- Cross member of a stand-on scooter's platform; it carries the decks and passes the rider's weight to the wheels. Datum: middle of its length, x sideways.
- Ends, at x = ±306: on two of the three in a machine, a 40 x 40 mm corner block meets each end, with one M6 screw on the centreline and a tab 7.6 mm wide at the edge.
- Above: decks, M6 at x = ±125 and ±265.
- Below, though not all on every one: rails at x = 0 and ±40, controller boxes at ±178, axle clamps at ±243 and ±297, all M6. The clamps are lined up on the axle during assembly, so their places shift slightly.
- Worst load, on a bump: 750 N upward at each x = ±451, through the clamps, against the feet at a mean x = ±195.
- Outdoor use, wet paths.
- 9,000 a year. Operators replace bent ones themselves.

Most of the fixings sit along the top and bottom, and some must shift at assembly. Continuous slots answer that better than drilled holes, so I take a 40 x 40 mm extrusion in 6063-T6 with an 8.2 mm slot in each side. It is flush with the corner blocks.

The load bends the middle with 750 N x 256 mm = 192 N m. The section modulus is about 4,650 mm3, which gives 41 MPa, well within this alloy. No cross holes weaken it.

The length is 612 mm, sawn square. The extruded core is 5 mm, the tap drill size for M6, so each end is simply tapped 26 mm deep. The slots' mouths also take the corner blocks' tabs, which stops those from turning on their single screw. Anodising protects it outdoors. A replacement needs only a saw and a tap.

The model, in FreeCAD:

```python
"""Beam. Here z runs along it from one end, so the brief's x is z - 306."""

import FreeCAD as App
import Part
from FreeCAD import Vector

GRID, HALF, EDGE = 40, 20, 2
SLOT, MOUTH, LIP, CHAMBER, SLOT_DEPTH = 8.2, 11, 3.5, 21, 14
CORE, CORE_THREAD, VOID = 5, 26, 6.4
BEAM = 612
THREAD = 6
OVERRUN = 1  # cutters run past the ends of the beam

Z = Vector(0, 0, 1)


def rounded_bar(width, radius, start, length, at=(0, 0)):
    """A square bar along z, centred on at, with its long edges rounded."""
    x, y = at
    bar = Part.makeBox(width, width, length, Vector(x - width / 2, y - width / 2, start))
    return bar.makeFillet(radius, [e for e in bar.Edges if e.Length > width + 1])


def both_sides(half):
    """The points of a half outline, and their mirror images about the y axis."""
    return half + [(-x, y) for x, y in half[::-1]]


floor = HALF - SLOT_DEPTH
points = both_sides([
    (MOUTH / 2, HALF + 1),
    (MOUTH / 2, HALF - 0.8),
    (SLOT / 2, HALF - 0.8),
    (SLOT / 2, HALF - LIP),
    (CHAMBER / 2, HALF - LIP),
    (CHAMBER / 2, CHAMBER / 2 + 1.5),
    (floor - 1.5, floor),
])
outline = Part.makePolygon([Vector(x, y, -OVERRUN) for x, y in points + points[:1]])
slot = Part.Face(outline).extrude(Z * (BEAM + 2 * OVERRUN))

void = HALF - 1.6 - VOID / 2
corner_void = rounded_bar(VOID - 0.6, 1, -OVERRUN, BEAM + 2 * OVERRUN, (void + 0.3, void + 0.3))

beam = rounded_bar(GRID, EDGE, 0, BEAM)
for angle in (0, 90, 180, 270):
    beam = beam.cut(slot.rotated(Vector(), Z, angle))
    beam = beam.cut(corner_void.rotated(Vector(), Z, angle))
beam = beam.cut(Part.makeCylinder(CORE / 2, BEAM + 2 * OVERRUN, Vector(0, 0, -OVERRUN)))

# The core is the tap drill's size, so only the threads widen it
for start in (-OVERRUN, BEAM - CORE_THREAD):
    beam = beam.cut(Part.makeCylinder(THREAD / 2, CORE_THREAD + OVERRUN, Vector(0, 0, start)))

result = beam
Part.show(result)
```
